- Joins a robot's hollow forearm to the drive that rolls it.
- Datum: the drive's output face. It has a 26 mm pilot 5.5 mm high, eight M4 threads on a 36 mm circle and a 4 mm locating pin on the same circle, midway between two threads.
- A seal's lip runs on the hub's near face, out to 76.4 mm across. A fixed bore of 82.4 mm surrounds the first 1 mm.
- The forearm's end stands 1.8 mm from the datum. Its bore is 72 mm for 12.2 mm, then 70 mm to a depth of 18.5 mm.
- Eight radial M4 screws, evenly spaced and in line with the output's eight threads, come through the forearm 6 mm from its end.
- Torque 70 N m at peak; bending 60 N m in an emergency stop. Wires pass through the middle.
- IP54. 800 a year.

The hub must centre the forearm, take eight radial screws and seal the joint. Everything is concentric, so I turn it from 6061, drill it and anodise it.

A 6 mm floor bolts to the output. The pocket behind it is 46 mm across, enough for the screw heads. At 70 N m each radial screw carries 70 / 0.036 / 8 = 243 N. The wall there is 13 mm thick, so the M4 threads are 8 mm deep and end blind, and nothing leaks along them.

The body is 71.97 mm across for the forearm's 72 mm bore. Beyond it a step of 69.9 mm carries an O-ring with 1 mm cord, squeezed 20%. Because the step is smaller, the ring passes the forearm's screw holes without touching their edges. Past the threads the bore opens to 63 mm to save weight.

The collar is 80.8 mm across. It gives the seal's lip a full track and clears the fixed bore by 0.8 mm.

The model, in CadQuery:

```python
"""Forearm hub."""

import math
import cadquery as cq

SEAM = 0.8
J4_FACE = 187
PLAY = 0.03  # off each spigot


def broken(profile):
    """Corners (r, z) or (r, z, chamfer) as a plain outline."""
    points = []
    for before, corner, after in zip([profile[-1], *profile], profile, [*profile[1:], profile[0]]):
        if len(corner) == 2:
            points.append(corner)
        else:
            points += [tuple(c + (o - c) * corner[2] / math.dist(corner[:2], other[:2]) for c, o in zip(corner[:2], other)) for other in (before, after)]
    return points


PILOT_D = 26
DOWEL_D = 4
J4_SEAT = 164
OUTPUT, OUTPUT_CIRCLE = 22, 36
SCREW_CLEAR = 4.5
THREAD_D, THREAD_PITCH, THREAD_DEPTH = 4, 0.7, 8
RUNOUT = 3  # pitches drilled past a blind thread

SMALL_FLOOR = 6
HUB_D, HUB_SEAL_D, HUB_STEP, HUB_END = 72, 70, 13.5, 19
BAND_WIDTH = 12
HUB_COLLAR = J4_FACE + SEAM - J4_SEAT - OUTPUT
ROOT_SCREWS = [22.5 + 45 * k for k in range(8)]
HUB = [(23, HUB_STEP - 1, 0.5), (31.5, HUB_STEP - 1), (31.5, HUB_END, 0.5), (HUB_SEAL_D / 2 - 0.05, HUB_END, 0.6), (HUB_SEAL_D / 2 - 0.05, HUB_STEP), ((HUB_D - PLAY) / 2, HUB_STEP, 0.5),
       ((HUB_D - PLAY) / 2, HUB_COLLAR), (40.4, HUB_COLLAR), (40.4, 0, 0.3), (PILOT_D / 2, 0, 0.5), (PILOT_D / 2, SMALL_FLOOR), (23, SMALL_FLOOR)]
HUB_GROOVE = (HUB_SEAL_D - 1.6, HUB_END - 1.8, HUB_END - 3.3)  # for an O-ring 68 x 1

hub = cq.Workplane("XZ").polyline(broken(HUB)).close().revolve(360, (0, 0, 0), (0, 1, 0))

groove_d, front, rear = HUB_GROOVE
groove = cq.Workplane("XY", origin=(0, 0, rear)).circle(groove_d).circle(groove_d / 2).extrude(front - rear)
hub = hub.cut(groove)

# output screws and dowel
screws = cq.Workplane("XY").polarArray(OUTPUT_CIRCLE / 2, 22.5, 360, 8).circle(SCREW_CLEAR / 2).extrude(SMALL_FLOOR)
dowel = cq.Workplane("XY").center(OUTPUT_CIRCLE / 2, 0).circle((DOWEL_D + 0.03) / 2).extrude(SMALL_FLOOR)
hub = hub.cut(screws).cut(dowel)

# radial threads
mouth = cq.Workplane("YZ", origin=(HUB_D / 2, 0, HUB_COLLAR + BAND_WIDTH / 2))
core = mouth.circle((THREAD_D - THREAD_PITCH) / 2).extrude(-(THREAD_DEPTH + RUNOUT * THREAD_PITCH))
thread = mouth.circle(THREAD_D / 2).extrude(-THREAD_DEPTH).union(core)
for a in ROOT_SCREWS:
    hub = hub.cut(thread.rotate((0, 0, 0), (0, 0, 1), a))

result = hub
```
